This ring carries the minute scale of a square watch. It sits inside the steel bezel, under the glass, and is dark blue.

Datum: the ceiling of its recess; depths run towards the dial. The recess is 29.6 x 31.2 mm with 5.7 mm corners and slightly bowed sides: those at 3 and 9 o'clock curve outward at a radius of 131.1 mm. Its ceiling is a ledge with a 29.0 x 30.6 mm opening, through which the scale is read. The minute hand turns at 0.1 to 0.3 mm depth and reaches 13.3 mm from the centre.

The top of the dial's overlay is 1.6 mm down. Its rim begins 13.9 mm from the centre at 3 o'clock and 14.7 mm at 12, and your ring must hide it. Coats, glue lines and scatter can bring the two 0.43 mm closer, and they must never touch.

A reader must be able to tell each minute, and find the hours at a glance. No load but its own weight in a fall. 20,000 a year.

ABS in the right blue gives ring, colour and scale in one moulding, with nothing to paint.

The opening is 27.4 x 29.0 mm. It hides the overlay's rim by 0.2 mm and clears the tip of the minute hand by 0.4 mm. Outside, the ring is 0.1 mm smaller than its recess all round, which is room for glue. The section is 1.0 mm wide and 1.1 mm high, nearly square, so it cools evenly. That height leaves 0.5 mm over the overlay, of which 0.43 mm may be used up.

Sixty ticks are sunk 0.2 mm into the top. Each starts at the inner edge and runs 0.7 mm outward. Minutes are 0.25 mm wide and hours 1.2 mm, so hours stand out by width. With no second colour, legibility must be tested.

The gate is on the outer wall, where the bezel hides it. Its stub has to be cut flush, as there is only 0.1 mm beside it.

CAD program (CadQuery, mm):

```python
"""Track ring. x to 3 o'clock, y to 12; the recess's ceiling is at z = 0.3, and depths run towards -z."""

from math import sqrt
import cadquery as cq

OPEN_X, OPEN_Y, OPEN_R, OPEN_BOW = 13.7, 14.5, 4.6, 130
RECESS = 1.1
PLAY = 0.05
TRACK_Z = 0.3
TRACK_T = 1.1
TICK_W = 0.25
HOUR_W = 1.2
TICK_L = 0.7
TICK_H = 0.2


def cushion(grow, depth):
    """The dial opening, grown all round."""
    x, y, bow = OPEN_X + grow, OPEN_Y + grow, OPEN_BOW + grow
    corner = x - bow + sqrt(bow**2 - y**2)
    return (
        cq.Workplane("XY", origin=(0, 0, TRACK_Z))
        .moveTo(corner, -y)
        .threePointArc((x, 0), (corner, y))
        .lineTo(-corner, y)
        .threePointArc((-x, 0), (-corner, -y))
        .close()
        .extrude(-depth)
        .edges("|Z")
        .fillet(OPEN_R + grow)
    )


def strips(count, width):
    return (
        cq.Workplane("XY", origin=(0, 0, TRACK_Z))
        .polarArray(16, 0, 360, count)
        .rect(8, width)
        .extrude(-TICK_H)
    )


track = cushion(RECESS - 2 * PLAY, TRACK_T).cut(cushion(0, TRACK_T))

# sixty ticks, wide at the hours
ticks = strips(60, TICK_W).union(strips(12, HOUR_W)).intersect(cushion(TICK_L, TICK_H))

result = track.cut(ticks)
```
